A spinning wafer cassette is rinsed in a round steel bowl. This ring is the bowl's mouth, against which the door seals. Depths are from its front face; 150 a year.

- Front plate: 4 thick, flush with the face, with a hole of 408.2.
- Bowl wall: bore 384, 2.5 thick, starting at depth 19. A flat cap with an inner radius of 197.1 meets the outside from depth 16.5 to 19.
- The door carries a 378 disc with an inflatable seal, 8 wide, centred at depth 7. The seal stands at 381 when vented, grows 1.5 a side and presses at 1.2 bar. It slides in and out at every loading.
- The door's pull comes to rest on the face.
- A 4 mm spare port at depth 15, 137° anticlockwise from the right; its plug suits a 5 mm wall.
- Deionised water, up to 90 °C.

The seal only grows 1.5 mm, so the bore must be round and smooth: it is turned. Stainless 316L suits the water and welds to the bowl.

Turned from a solid disc, the ring would start at about 20 kg and end at 1.6. I roll a strip of plate to a hoop, butt-weld it and turn it on a vertical lathe.

The front part is 408 outside and 10 deep. It fills the front plate's hole with 0.1 a side for the weld, and is 12 thick behind most of the seal. At 1.2 bar its hoop stress is about 0.12 x 192 / 12 = 2 MPa, so it keeps its shape.

Behind that a neck of 394 runs back to depth 19. It meets the cap, gives the plug its 5 mm wall, and brings the section closer to the 2.5 mm shell for welding. The bore's front edge is rounded to 1.5 so that it does not cut the seal.

CAD program (CadQuery, mm):

```python
"""Bowl rim."""

from math import cos, radians, sin
import cadquery as cq


def polar(radius, angle, about=(0, 0)):
    return (about[0] + radius * cos(radians(angle)), about[1] + radius * sin(radians(angle)))


BOWL_R = 192
RIM_R = 204
RIM_LONG = 19
RIM_NECK = 197
RIM_T = 10
RIM_ROUND = 1.5
DRY_ANGLE = 137
BOWL_PLUG_Z = -15
BOWL_PLUG_HOLE = 4

rim = (
    cq.Workplane("XZ")
    .moveTo(BOWL_R + RIM_ROUND, 0)
    .lineTo(RIM_R, 0)
    .lineTo(RIM_R, -RIM_T)
    .lineTo(RIM_NECK + 1, -RIM_T)
    .lineTo(RIM_NECK, -RIM_T - 1)
    .lineTo(RIM_NECK, -RIM_LONG)
    .lineTo(BOWL_R, -RIM_LONG)
    .lineTo(BOWL_R, -RIM_ROUND)
    .threePointArc(
        polar(RIM_ROUND, 135, (BOWL_R + RIM_ROUND, -RIM_ROUND)),
        (BOWL_R + RIM_ROUND, 0),
    )
    .close()
    .revolve(360, (0, 0, 0), (0, 1, 0))
)

plug_hole = (
    cq.Workplane(cq.Plane(origin=(0, 0, BOWL_PLUG_Z), normal=(*polar(1, DRY_ANGLE), 0)))
    .circle(BOWL_PLUG_HOLE / 2)
    .extrude(RIM_R)
)

result = rim.cut(plug_hole)
```
